Two motor wires run through a hollow plastic axle into the hull of a floating toy. The axle's outer end floods, and its hull opening lies only about a centimetre above still water. This part stops water from following the wires inside.

- Bore: Ø12.6 at a shoulder, widening to Ø12.7 4 mm in front of it. Past the shoulder the hole is Ø11.6.
- At least 12 mm of straight bore lies in front of the shoulder.
- Wires: two, Ø1.3 over their insulation, 2.2 mm between centres, side by side across the bore's axis.
- The wires are threaded before the axle is fitted, and the part is pushed in by hand from the open end.
- The axle swings by 22° each way, and the wires twist a little with it.
- Contact with grease, fresh water and salt water.
- Quantity: 200,000 a year.

Seal the bore and the wires with the same squeeze: that is the whole idea. A solid plug of nitrile rubber, 13.6 mm across, goes into a bore that measures 12.6 to 12.7 mm along it. The interference of about 0.9 mm presses it on the wall and closes the two holes round the wires.

The holes are moulded at 1.3 mm, the size of the wires, so threading is easy and the grip comes only when the plug is pushed home. They stand 2.2 mm apart, with 0.9 mm of rubber between them.

It is 4 mm long and stops on the shoulder, so it always ends up at the same depth. The leading end tapers over 1.2 mm to 12 mm across, smaller than the bore, and starts by hand. Nitrile stands the grease. The plug is pressed in a mould that parts at its flat rear face, with pins for the holes.

The part in OpenSCAD (millimetres):

```openscad
// Axle bung. Pushed up to the shoulder in the axle's bore, it is squeezed round both wires. Z runs along the bore toward the shoulder, which lies at z = 88; the flat rear face is at z = 84.

$fn = 96;

PLUG_WIRE_Y = 1.1;
BUNG_U = [84, 88];
BUNG_D = 13.6;
MOTOR_WIRE = 1.3;

r = BUNG_D / 2;
z0 = BUNG_U[0];
z1 = BUNG_U[1];

difference() {
    rotate_extrude()
        polygon([[0, z0], [r, z0], [r - 0.05, z1 - 1.2], [r - 0.8, z1], [0, z1]]);
    for (s = [1, -1])
        translate([s * PLUG_WIRE_Y, 0, z0 - 1])
            cylinder(d = MOTOR_WIRE, h = z1 - z0 + 2);
}
```
